A cast aluminium wheel, which yields at about 90 MPa, has to be held on a 20 mm steel shaft by a nut that pulls with 30 kN. This part goes between them. From the inboard face, where it meets a hardened sleeve 27.4 mm across, the inner rim half has a 32 mm bore from 0 to 33 mm. The outer rim half begins at 33 and has a 40 mm centre bore that needs centring. The nut's flange is 29.9 mm across. The shaft's 20 mm part ends at 34, chamfer included, and it carries a 6 × 6 × 32 key that stands 2.5 mm proud. Peak torque is 69 N m both ways, and side forces try to pull the wheel off outward. The wheel gets wet. Quantity: 1,200 a year.

At the inboard face 30 kN rests on about 225 mm², or 135 MPa. The aluminium would yield there and the nut would go slack, so a steel bush takes the whole clamp. I turn it from C45, broach the keyway and zinc plate it.

It is 36 mm long, and ends 2 mm beyond the shaft's 20 mm part, so the nut always lands on the bush. The body is 32.04 mm for a press fit in the rim, and is knurled to take the torque.

At the outboard end a collar of 39.94 mm, 3 mm long, does two jobs: the inner rim can't slide off outward past it, and the outer half centres on it. The key bears on about 65 mm² of the keyway. At 69 N m that is 6.9 kN, or some 106 MPa, without counting the friction of the clamp.

CAD program (build123d, mm):

```python
"""Hub bush. Knurled and pressed into the inner rim; its collar keeps the wheel on and centres the outer rim. It takes the key, and the wheel nut clamps it steel on steel.
z points outboard, and the inboard face lies at z = -24. The knurl, from z = -6 to 6, is not drawn."""

from build123d import *

WEB_OUT = 9
HUB_END = -24
SPIGOT_R = 20
SPIGOT_Z = 12
BUSH_D = 32
PRESS = 0.04
LEAD_IN = 0.3
SHAFT_D = 20
WHEEL_KEY = dict(d=SHAFT_D, w=6, h=6, depth=3.5, to=12.8, length=32, start=78.5)
CUT = Mode.SUBTRACT


def turned(points, mode=Mode.ADD):
    """Revolves an outline of (radius, z) or (radius, z, corner radius) about z."""
    revolve(Plane.XZ * outline(points), Axis.Z, mode=mode)


def outline(points, radius=0):
    """A face through (u, v) or (u, v, corner radius)."""
    with BuildSketch(mode=Mode.PRIVATE) as s:
        Polygon(*[p[:2] for p in points], align=None)
        for u, v, r in [(*p, radius)[:3] for p in points]:
            if r:
                fillet(s.vertices().sort_by_distance((u, v, 0))[0], r)
    return s.sketch


def block(low, high, radius=0, mode=Mode.ADD):
    """A box between two corners, with its upright edges rounded."""
    box = Solid.make_box(*(Vector(high) - Vector(low)), Plane(low))
    add(box.fillet(radius, box.edges().filter_by(Axis.Z)) if radius else box, mode=mode)


def keyway_in_hub(key, z0, z1):
    block((0, -key["w"] / 2, z0), (key["to"], key["w"] / 2, z1), mode=CUT)


def hub_bush_outline():
    """From the bore at the inboard end over the press seat and the collar."""
    r, seat, spigot = SHAFT_D / 2, (BUSH_D + PRESS) / 2, SPIGOT_R - 0.03
    return [(r, HUB_END + 0.6), (r + 0.6, HUB_END), (seat - 0.5, HUB_END), (seat, HUB_END + 1.5), (seat, WEB_OUT), (spigot, WEB_OUT), (spigot, SPIGOT_Z - 0.6), (spigot - 0.6, SPIGOT_Z),
            (r + LEAD_IN, SPIGOT_Z), (r, SPIGOT_Z - LEAD_IN)]


with BuildPart() as p:
    turned(hub_bush_outline())
    keyway_in_hub(WHEEL_KEY, HUB_END, SPIGOT_Z)

result = p.part
```
